Between seams, a sealing machine's hot nozzle is parked and goes on blowing. This part catches the jet and leads it up, away from operator and cloth.

- Datum: centre of the parked nozzle's slot; y along the jet, z up the machine's head, x to the right.
- Slot 24 × 3.5 mm, its long side tilted 38° from level.
- Fixing: a stainless stay with a flat upright face at x = -14, from y = 16 to 52 and z = 213 to about 250. The part lies to the left of it.
- The air must leave upwards, at least 240 mm above the slot.
- The nozzle swings in from the right and must not touch the part.
- Air at up to 700 °C leaves the nozzle; the part's skin may reach 290 °C.
- Yearly need: 300.

A bent tube does this in one piece: a short mouth, one 90° bend, and an upright of 214 mm. The outside diameter is 31.75 mm with a wall of 1.2 mm. The bend's radius is 48 mm, one and a half diameters, which a mandrel bender makes without wrinkles. Its clamp needs some 60 mm of straight tube, so the mouth is bent long and then sawn off 3 mm from the bend.

The upright lies against the stay, so its axis is 30 mm left of the slot. The mouth therefore turns 35° towards the nozzle. The upright also leans 7° from the head's z, against the jet. Straight up, its axis would stand at y = 53, just past the stay's edge; leaning, it meets the face at y = 23 to 27. Seen along the jet, the 29.35 mm bore is then 24 mm wide, and the tilted slot takes up some 20 mm of that. The mouth's centre stands some 12 mm from the slot. Its nearest edge is only about 3 mm from the nozzle's end, but the nozzle swings in without touching it. The jet spreads over that gap, and a little may spill at the rim; this has to be tested.

Stainless 304 stands the heat and welds to the stay. All is painted with heat-resistant white: the pipe before its guard goes on, but for the ends of the upper pins and the stay's place, and the rest once guard and stay are welded on.

At up to 290 °C the skin burns at a touch, and the pipe stands within the operator's reach. A guard therefore goes round bend and upright. It is stainless tube of 63.5 × 1.2 mm, laser-cut in two pieces that are pushed on from mouth and top and welded at a mitre. It stands 15 mm off the skin, and 7 mm at the inside of the corner. Through its 8 mm holes a fingertip doesn't reach the pipe. It starts 16 mm behind the mouth's rim, so its nearest edge lies some 6 mm behind the slot, clear of the nozzle. Its top 67 mm are open to the right and rear, where the stay is welded on.

Six pins on the pipe hold the guard. All end 0.5 mm short of it, so that it can be pushed over them. The upper three are then welded to it from outside, through small holes that the weld fills; the lower three stay free, because the hot pipe grows more than the guard. Pipe and guard together weigh some 0.75 kg, which the stay has to carry.

The mouth's first 16 mm and the skin in the opening stay bare, and the guard itself gets hot. A hot-surface sign therefore goes on its plain top, facing the operator. The guard also keeps some heat in, and spilt air can get under it, so the temperatures of skin and guard have to be measured when the jet is tested.

The model, in FreeCAD:

```python
"""Waste air pipe with its guard.

The origin is where the axes of mouth and upright cross; the mouth opens towards -y, and the upright runs up z.
From the slot's centre the origin lies at (-30, 53, 4), with the pipe turned 35 degrees about z, then 7 about the datum's x.
"""

import FreeCAD as App
import Part
from FreeCAD import Vector

WASTE_PIPE_D, WASTE_WALL, WASTE_BEND_R = 31.75, 1.2, 48
WASTE_PATH = [Vector(0, -WASTE_BEND_R - 3, 0), Vector(0, 0, 0), Vector(0, 0, 262)]

# Guard against touch
GUARD_D, GUARD_WALL, GUARD_START = 63.5, 1.2, 16  # starts so far behind the mouth's rim
GUARD_HOLE, GUARD_ROWS = 8, range(64, 177, 14)  # twelve holes in each row
OPENING_W, OPENING_Z = 54, 195  # from here up it is open towards the stay
PIN_D, PIN_ROWS = 6, [(54, 30), (186, 31.1)]  # height, reach from the axis: all pins end at 30, short of the guard; the upper ones' last 1.1 is the weld that joins them to it


def bent_rod(r, radius, start, corner, end):
    """Round rod along two legs at right angles, joined by a bend."""
    inlet = (corner - start).normalize()
    outlet = (end - corner).normalize()
    bend_start = corner - inlet * radius
    bend_end = corner + outlet * radius
    centre = bend_start + outlet * radius

    first_leg = Part.makeCylinder(r, (bend_start - start).Length, start, inlet)
    section = Part.Face(Part.Wire(Part.makeCircle(r, bend_start, inlet)))
    bend = section.revolve(centre, inlet.cross(outlet), 90)
    second_leg = Part.makeCylinder(r, (end - bend_end).Length, bend_end, outlet)
    return first_leg.multiFuse([bend, second_leg]).removeSplitter()


def bent_pipe(d, wall, radius, *points):
    outside = bent_rod(d / 2, radius, *points)
    bore = bent_rod(d / 2 - wall, radius, *points)
    return outside.cut(bore)


def mitred_rod(r, start, corner, end):
    """Round rod along two legs at right angles, joined by a mitre."""
    inlet = (corner - start).normalize()
    outlet = (end - corner).normalize()
    mitre = inlet + outlet

    first_leg = Part.makeCylinder(r, (corner - start).Length + 2 * r, start, inlet)
    first_leg = first_leg.cut(Part.makeCylinder(4 * r, 4 * r, corner, mitre))
    second_leg = Part.makeCylinder(r, (end - corner).Length + 2 * r, corner - outlet * (2 * r), outlet)
    second_leg = second_leg.cut(Part.makeCylinder(4 * r, 4 * r, corner, mitre * -1))
    return first_leg.fuse(second_leg).removeSplitter()


def spoke(d, z, turn, start, end):
    """Round bar that points out from the upright's axis, between two distances from it."""
    out = App.Rotation(Vector(0, 0, 1), turn).multVec(Vector(1, 0, 0))
    return Part.makeCylinder(d / 2, end - start, Vector(0, 0, z) + out * start, out)


def touch_guard():
    mouth, corner, top = WASTE_PATH
    path = [mouth + Vector(0, GUARD_START, 0), corner, top]
    r = GUARD_D / 2
    guard = mitred_rod(r, *path).cut(mitred_rod(r - GUARD_WALL, *path))
    openings = [spoke(GUARD_HOLE, z, turn, r - 5, r + 5) for z in GUARD_ROWS for turn in range(15, 360, 30)]
    openings.append(Part.makeBox(GUARD_D, OPENING_W, top.z, Vector(0, -OPENING_W / 2, OPENING_Z)))
    return guard.cut(Part.makeCompound(openings))


def guard_pins():
    root = (WASTE_PIPE_D - WASTE_WALL) / 2  # within the pipe's wall
    return [spoke(PIN_D, z, turn, root, reach) for z, reach in PIN_ROWS for turn in (60, 180, 300)]


pipe = bent_pipe(WASTE_PIPE_D, WASTE_WALL, WASTE_BEND_R, *WASTE_PATH)
result = pipe.multiFuse([touch_guard(), *guard_pins()])
Part.show(result)
```
